Design the piece that carries a magnet from a boat's hatch out over the deck, so that the hatch stays shut but opens with a plain pull. Hatch and deck are flush. Take the deck's surface at the magnet's centre as origin, with y towards the hatch.

The hatch's edge is at y = 11 mm. It has two 3.4 mm holes for M3 screws at x = ±10, y = 20. On the deck, under the magnet, lies a steel disc 16 mm in diameter and 1.5 mm thick. The magnet is 12 mm in diameter and 3 mm thick, pulls about 15 N, and should stop 0.3 mm above the disc. Feet and sleeves pass over it, so keep it low and smooth. It gets sun and rain. 20 a year are needed.

The magnet has to hang over the deck while the screws stay on the hatch, so the catch is a short arm with a foot. It is small, stepped and needed 20 times a year, which suits sintered nylon: no tool, and no weak direction between layers.

The foot is 28 × 10 × 3 mm and sits on the hatch with two 3.4 mm holes. The nose, 18 mm in diameter, starts 1.8 mm above the deck: 1.5 mm for the disc and 0.3 mm of gap. Its pocket is 12.3 mm wide and 3 mm deep, so the magnet is glued in flush, with 2.8 mm of wall round it and 4.2 mm above.

The arm is 10 mm wide and 7.2 mm deep. The magnet's 15 N at 20 mm bends it at about 4 MPa. The top is only 9 mm above the deck and has 1.5 mm chamfers, so that little snags on it.

The model, in CadQuery:

```python
"""Catch. Its foot is screwed to the hatch, and its nose holds the magnet over the strike on the deck; the origin lies on the deck, under the magnet."""

import math

import cadquery as cq

M3_HOLE = 3.4
CATCH_D = 18
CATCH_H = 9
CATCH_ARM = 20
CATCH_FOOT, CATCH_SCREW_X, CATCH_EDGE = (28, 10, 3), 10, 1.5
MAGNET_D = 12
MAGNET_H = 3
MAGNET_PLAY = 0.3
MAGNET_GAP = 0.3
STRIKE_T = 1.5
MAGNET_Z = STRIKE_T + MAGNET_GAP

length, width, thick = CATCH_FOOT
arm_end = CATCH_ARM + width / 2
neck_y = math.sqrt((CATCH_D / 2) ** 2 - (width / 2) ** 2)  # where the arm meets the round nose

arm = (
    cq.Workplane("XY", origin=(0, 0, MAGNET_Z))
    .moveTo(width / 2, neck_y)
    .lineTo(width / 2, arm_end)
    .lineTo(-width / 2, arm_end)
    .lineTo(-width / 2, neck_y)
    .threePointArc((0, -CATCH_D / 2), (width / 2, neck_y))
    .close()
    .extrude(CATCH_H - MAGNET_Z)
    .faces(">Z")
    .edges()
    .chamfer(CATCH_EDGE)
)

foot = (
    cq.Workplane("XY", origin=(0, CATCH_ARM, 0))
    .box(length, width, thick, centered=(True, True, False))
    .edges("|Z")
    .fillet(2)
    .faces(">Z")
    .workplane(origin=(0, CATCH_ARM, thick))
    .pushPoints([(-CATCH_SCREW_X, 0), (CATCH_SCREW_X, 0)])
    .hole(M3_HOLE)
)

magnet = (
    cq.Workplane("XY", origin=(0, 0, MAGNET_Z))
    .circle((MAGNET_D + MAGNET_PLAY) / 2)
    .extrude(MAGNET_H)
)

result = arm.union(foot).cut(magnet)
```
